A pair of Ø13 bearings carries a lead screw's thrust, up to 80 N. This part clamps their outer rings into a milled block.

Take the outer ring's exposed face as datum, on the screw's axis. The face stands 0.5 proud of the block. The ring is 7.4 inside. Locknuts turn with the screw right in front of it, 7 across flats and 8.1 over their corners. Four M2 x 16 screws come through the block from its far side, 12.5 behind the datum, on a 13 square.

A turning coupling starts 5 in front of the datum, and the block's floor lies 9.5 below the axis. The screw ends 12.5 in front of the datum. Before the coupling goes on, the part is dropped in ahead of that end and slid over it. Quantity: 450 a year.

With the screw heads on the far side of the block, the threads have to be in this part. That decides its thickness: 3 mm of 304 gives M2 seven and a half turns, and each screw carries only 80 / 4 = 20 N of thrust. The 16 mm screws end 0.5 mm past the plate, and the plate itself stays 2 mm from the coupling.

The outline is laser cut, an 18 mm square with 1.5 mm corners, which stays 0.5 mm above the block's floor. The threads are drilled and tapped in a jig, and the plate is then deburred and passivated.

The Ø10.5 hole passes the locknuts' corners with 1.2 mm to spare, and still covers the outer ring by 1.25 mm all round.

The model, in CadQuery:

```python
"""Bearing retainer."""

import cadquery as cq

DRIVE_W = 18
ABUTMENT_D = 10.5
RETAINER_T, RETAINER_R, RETAINER_SQUARE = 3, 1.5, 13

result = (
    cq.Workplane("XY")
    .rect(DRIVE_W, DRIVE_W)
    .extrude(RETAINER_T)
    .edges("|Z")
    .fillet(RETAINER_R)
    .faces(">Z")
    .workplane(origin=(0, 0, 0))
    .hole(ABUTMENT_D)
    .faces(">Z")
    .workplane(origin=(0, 0, 0))
    .rarray(RETAINER_SQUARE, RETAINER_SQUARE, 2, 2)
    .hole(2)
)
```
